- Right wall of a battery cabinet, with the strip of floor below it. The electrician changes the main fuse through this wall.
- Datum: x and y from the middle of the plan (y to the rear), z from the ground. Nothing may stand outside x 225.
- Fuse hatch: 98 x 48, centred at y 15, z 742. Its outer face ends up 1 mm proud of the sheet round it.
- Connector panel: slopes inward at 45° from x 225, z 775.
- Front panel: inner face at y -116. Rear frame: outer face at y 114.5, 1.5 mm inside the shell's rear edge.
- Floor sheet: underside at z 75, ends at x 180. The lower edge is R25.
- Castors: outer screws M6 at x 192.5, y -85 ±17.5 and 83 ±17.5.
- Handle cup: inside 132 x 64, centred at y 0, z 667, with an 8 mm bar whose underside is at z 673.5.
- Crate threads M6 at y -79.5, z 215 and 715.
- Hoisting load 594 N at the handle; 50 mbar inside; IP65.
- 10,000 a year.

The hatch stands 1 mm proud of its surroundings, yet must stay inside the cabinet's width. So the middle of the wall is sunk by 3 mm, which puts the hatch's face at x 223, 2 mm below the outline. The recess is 200 mm wide and also stiffens the sheet.

A recess with a closed lower end and round corners can't be folded on a brake. It needs a press tool, and the same tool wipes the foot round R25 to meet the floor at x 180. The sheet is 1.5 mm DC01. The recess has ramps 6 mm wide and inside radii of 3 mm, twice the sheet.

The openings are pierced after forming, so the drawing sheet can't shift them. The hatch has 1.2 mm of gap all round. The handle's opening is 130 x 38 mm, its upper edge 0.5 mm above the bar's underside, so the load goes to the bar. At the top the recess runs out into the slope.

The part in FreeCAD (millimetres):

```python
"""Right side."""

import math
import FreeCAD as App
import Part
from FreeCAD import Vector

SIDES = (-1, 1)
CLEAR = {3: 3.4, 4: 4.5, 5: 5.5, 6: 6.6, 8: 8.4}
WIDTH, DEPTH, HEIGHT = 450, 235, 895
SHEET = 1.5
X_SIDE = WIDTH / 2
Y_FRONT = -DEPTH / 2
Y_BACK = DEPTH / 2 - SHEET
Y_INSIDE = Y_FRONT + SHEET
Z_FLOOR = 75
R_EDGE = 25
X_SEAM = 180  # the right side meets the floor here
WEDGE = 120
Z_WEDGE = HEIGHT - WEDGE
RECESS_W, RECESS_DEPTH, RECESS_RAMP, RECESS_R = 200, 3, 6, 10
RECESS_Z = (116, 876)
X_RECESS = X_SIDE - RECESS_DEPTH
HANDLE_W = 130
HANDLE_H = 38
HANDLE_R = 15
HANDLE_Z = 655
LIFT_Y, LIFT_Z = -79.5, (715, 215)  # blind M6 threads for flat brackets that steady it in its crate; it is hoisted by the handles' grips
CASTOR_X, CASTOR_Y = 167.5, (-85, 83)
CASTOR_HOLES, FLOOR_HOLE = (50, 35), 8
HATCH_Y, HATCH_Z, HATCH_W, HATCH_H, HATCH_R, HATCH_GAP = 15, 742, 98, 48, 3, 1.2

X_AXIS = Vector(1, 0, 0)
X_CUT, CUT = X_RECESS - 2 * RECESS_DEPTH, 4 * RECESS_DEPTH  # cuts through the side start here and run this far


def grid(across, along):
    return [(i * across / 2, j * along / 2) for i in SIDES for j in SIDES]


def outline(points):
    return Part.Face(Part.makePolygon(points + points[:1]))


def two_radii(y, z, width, height, upper, lower):
    """A rectangle whose upper and lower corners differ."""
    block = Part.makeBox(CUT, width, height, Vector(X_CUT, y - width / 2, z - height / 2))
    corners = [e for e in block.Edges if e.BoundBox.XLength > CUT / 2]
    block = block.makeFillet(upper, [e for e in corners if e.CenterOfMass.z > z])
    corners = [e for e in block.Edges
               if e.BoundBox.XLength > CUT / 2 and abs(e.CenterOfMass.z - (z - height / 2)) < 0.001]
    return block.makeFillet(lower, corners)


def beyond_right(inset):
    """All that lies to the right of the recessed side, from a depth under its skin."""
    slant = math.atan2(RECESS_DEPTH, RECESS_RAMP)
    grow, blend = inset * math.tan(slant / 2), 4.5
    x, x_low = X_SIDE - inset, X_RECESS - inset
    z, top = RECESS_Z[0] - grow, RECESS_Z[1]
    # the lower corners of the recess turn about these centres
    y_turn, z_turn = RECESS_W / 2 - RECESS_R, RECESS_Z[0] + RECESS_R

    ramp = outline([Vector(x, 0, z_turn), Vector(x_low, 0, z_turn),
                    Vector(x_low, 0, z + RECESS_RAMP), Vector(x, 0, z)])
    parts = [
        Part.makeBox(RECESS_DEPTH, 2 * y_turn, top - z_turn, Vector(x_low, -y_turn, z_turn)),
        ramp.translated(Vector(0, -y_turn, 0)).extrude(Vector(0, 2 * y_turn, 0)),
    ]
    for side in SIDES:
        centre = Vector(0, side * y_turn, z_turn)
        end = ramp.translated(Vector(0, side * y_turn, 0))
        parts.append(end.revolve(centre, X_AXIS, side * 90))
        parts.append(end.rotated(centre, X_AXIS, side * 90).extrude(Vector(0, 0, top - z_turn)))
    room = Part.makeBox(WEDGE, 2 * DEPTH, top, Vector(x, -DEPTH, 0))
    room = room.multiFuse(parts).removeSplitter()

    def rim(level):
        return [e for e in room.Edges
                if abs(e.CenterOfMass.x - level) < 0.001
                and abs(e.CenterOfMass.y) < DEPTH / 2
                and 1 < e.CenterOfMass.z < top - 1]

    room = room.makeFillet(blend - SHEET + inset, rim(x_low))
    room = room.makeFillet(blend - inset, rim(x))
    return room


def side_and_floor(top):
    """The section of a side, round its lower edge to the seam in the floor."""
    x, z = X_SIDE - R_EDGE, Z_FLOOR + R_EDGE

    def bend(radius):
        d = radius * math.sqrt(0.5)
        return Part.Arc(Vector(x, Y_INSIDE, z - radius),
                        Vector(x + d, Y_INSIDE, z - d),
                        Vector(x + radius, Y_INSIDE, z)).toShape()

    inside = R_EDGE - SHEET
    outer = Part.makePolygon([Vector(x + R_EDGE, Y_INSIDE, z), Vector(x + R_EDGE, Y_INSIDE, top),
                              Vector(x + inside, Y_INSIDE, top), Vector(x + inside, Y_INSIDE, z)])
    seam = Part.makePolygon([Vector(x, Y_INSIDE, z - inside), Vector(X_SEAM, Y_INSIDE, z - inside),
                             Vector(X_SEAM, Y_INSIDE, Z_FLOOR), Vector(x, Y_INSIDE, Z_FLOOR)])
    return Part.Face(Part.Wire([bend(R_EDGE)] + outer.Edges + [bend(inside)] + seam.Edges))


def right_openings():
    openings = [
        two_radii(0, HANDLE_Z, HANDLE_W, HANDLE_H, 2, HANDLE_R),
        two_radii(HATCH_Y, HATCH_Z, HATCH_W + 2 * HATCH_GAP, HATCH_H + 2 * HATCH_GAP,
                  HATCH_R + HATCH_GAP, HATCH_R + HATCH_GAP),
    ]
    for z in LIFT_Z:
        openings.append(Part.makeCylinder(CLEAR[6] / 2, CUT, Vector(X_CUT, LIFT_Y, z), X_AXIS))
    return openings


edge, floor, z_top = RECESS_W / 2, RECESS_W / 2 - RECESS_RAMP, Z_WEDGE + RECESS_DEPTH
z_low = RECESS_Z[0] - RECESS_RAMP
points = [(Y_INSIDE, z_low), (Y_BACK, z_low), (Y_BACK, Z_WEDGE), (edge, Z_WEDGE), (floor, z_top),
          (-floor, z_top), (-edge, Z_WEDGE), (Y_INSIDE, Z_WEDGE)]
side = outline([Vector(X_CUT, y, z) for y, z in points]).extrude(Vector(CUT, 0, 0))
side = side.common(beyond_right(SHEET)).cut(beyond_right(0))
for opening in right_openings():
    side = side.cut(opening)
side = side.fuse(side_and_floor(z_low).extrude(Vector(0, Y_BACK - Y_INSIDE, 0))).removeSplitter()

# castor screws
for y in CASTOR_Y:
    for dx, dy in grid(*CASTOR_HOLES):
        side = side.cut(Part.makeCylinder(FLOOR_HOLE / 2, SHEET, Vector(CASTOR_X + dx, y + dy, Z_FLOOR)))

result = side
Part.show(result)
```
